- Carries a spacecraft's battery and its stack of avionics, so that both come out together for service.
- It stands against the rear face of an 8 mm bulkhead, across an opening 272 wide and 306 high, whose top 35 mm stays free for cables. Datum: the opening's centre. The equipment sits in front and passes through the opening. Six M6 threads in the bulkhead take the plate: two columns 296 mm apart, each with three threads 100 mm apart, the middle ones 13 mm below the datum.
- Battery: 260 × 140 mm foot, 150 deep, 9.5 kg, centred 77 mm below the datum. M6 threads in its foot, 220 × 100 apart.
- Avionics: 233 × 103 mm, about 2 kg, centred 52 mm above. Long M4 screws come from the front, 220 × 80 apart.
- On its way out everything passes a frame window 297 mm high and then a hatch 328 mm wide.
- Launch: 6 g square to the plate.
- 12 a year.

The way out sets the size. At 320 mm wide the plate still clears the hatch by 4 mm a side, and at 252 mm high it passes the frame window with the battery on it and leaves 40 mm of the opening to the cables.

It is 8 mm aluminium 6061-T6, laser-cut with 10 mm corners; the small holes are drilled in a jig. Six 6.6 mm holes stand in two columns at ±148 mm, 12 mm outside the opening, and take M6 screws from the bay side.

The battery has clearance holes, so its screws go in from behind. The avionics' four holes are tapped M4, because their long screws arrive from the front.

At 6 g about 12 kg pulls with 0.7 kN. Taken at mid-span between the columns, that is 700 × 296 / 4 = 52 N·m. Less a column of four equipment holes, the section has about 2,460 mm³: 21 MPa.

The model, in FreeCAD:

```python
"""Equipment plate. It carries the battery and the avionics, and comes out with them through the cargo bay.

Y points up and Z forward, to the equipment. The centre of the bulkhead's opening lies at X = 0, Y = 443."""

import FreeCAD as App
import Part
from FreeCAD import Vector

SIDES = (1, -1)  # port, starboard
CLEAR = {3: 3.4, 4: 4.5, 5: 5.5, 6: 6.6, 8: 9, 10: 11}  # clearance holes
FRAME_T = 8
CASE_Z = 495
CASE_BOLTS = (220, 80)
BATTERY_Z = 366
BATTERY_BOLTS = (220, 100)
RACK = (320, 252)
RACK_Z = 430
RACK_BOLTS = (296, 100)


def corners(dx, dy, x=0, y=0):
    return [(x + i * dx / 2, y + j * dy / 2) for i in SIDES for j in SIDES]


def both(*points):
    return [(s * y, z) for y, z in points for s in SIDES]


RACK_SCREWS = both(*[(RACK_BOLTS[0] / 2, RACK_Z + k * RACK_BOLTS[1]) for k in (-1, 0, 1)])


def holes(d, points):
    return [Part.makeCylinder(d / 2, FRAME_T, Vector(*point, 0)) for point in points]


plate = Part.makeBox(*RACK, FRAME_T, Vector(-RACK[0] / 2, RACK_Z - RACK[1] / 2, 0))
plate = plate.makeFillet(10, [e for e in plate.Edges if e.BoundBox.ZLength > FRAME_T / 2])
plate = plate.cut(holes(4, corners(*CASE_BOLTS, 0, CASE_Z)) + holes(CLEAR[6], corners(*BATTERY_BOLTS, 0, BATTERY_Z) + RACK_SCREWS))

result = plate
Part.show(result)
```
